- This joist supports the slotted deck of a ventilated floor panel. Air rises on both sides of it, and it must not cover any slot.
- Heights are measured down from the deck's underside, and widths from the joist's centreline.
- The deck is 5 mm S355 steel, with a solid strip 26.2 mm wide centred over the joist. The webs between slots end on this strip and need support close to the slots.
- Each end meets the upright side of a steel frame tube. The two sides are 532 mm apart. Each tube is 30 mm high with its top at the deck, and its side is flat from 3.6 down to 26.4 mm.
- 3 kN may stand at mid-length, without yield. 6 kN must not collapse it, though the deck passes part of that to neighbouring joists.
- After joining, the frame is washed and oven-baked.
- 15,000 are needed each year.

Width comes first. At 25 mm the tube fills the solid strip but for 0.6 mm a side, so it holds the webs' ends as close as it can without covering a slot. A height of 20 mm lands its underside on the flat of the frame tubes, where a square end can be welded.

The piece is S355 tube with a 1.8 mm wall, thick enough to weld to a 5 mm deck. Stitched to the deck, it gains the solid strip as its top flange. With all 3 kN at mid-span the moment is 3,000 x 532 / 4 = 399 N·m, and the stress about 340 MPa against a yield of 355. Alone it would collapse at about 4.6 kN, so at 6 kN the neighbours must share.

It is sawn square to 531.7 mm, leaving 0.15 mm at each end for scatter. Two 5 mm holes in the underside, 440 mm apart, let out welding gas and wash water.

The part in OpenSCAD (millimetres):

```openscad
// Inner tube. Joist between the front and back edge tubes of the frame, along x.
// The origin is at its centre, with z up, so the deck's underside is at z = 10.

$fn = 96;

FIELD = 532;  // the inside of the frame
INNER_W = 25;  // wide, to hold the webs' ends
INNER_H = 20;  // low, to butt on the edge tube's flat
WALL = 1.8;  // a third of the sheet at least, for the welds; outer corner radius is twice the wall
WELD_GAP = 0.15;  // at each end of a tube, for the saw's scatter
INNER_L = FIELD - 2 * WELD_GAP;
VENT_D = 5;  // two in each underside vent the welds and drain the wash
VENT_PITCH = 440;
length = INNER_L;
width = INNER_W;
height = INNER_H;
eps = 0.01;

// Bar along x, centred, with its long edges rounded
module rounded_bar(l, w, h, r) {
    rotate([90, 0, 90])
        linear_extrude(height = l, center = true)
            offset(r = r)
                square([w - 2 * r, h - 2 * r], center = true);
}

module bore() {
    rounded_bar(length + 2 * eps, width - 2 * WALL, height - 2 * WALL, WALL);
}

module vents() {
    for (x = [-VENT_PITCH / 2, VENT_PITCH / 2])
        translate([x, 0, -height / 2 - eps])
            cylinder(d = VENT_D, h = WALL + 2 * eps);
}

difference() {
    rounded_bar(length, width, height, 2 * WALL);
    bore();
    vents();
}
```
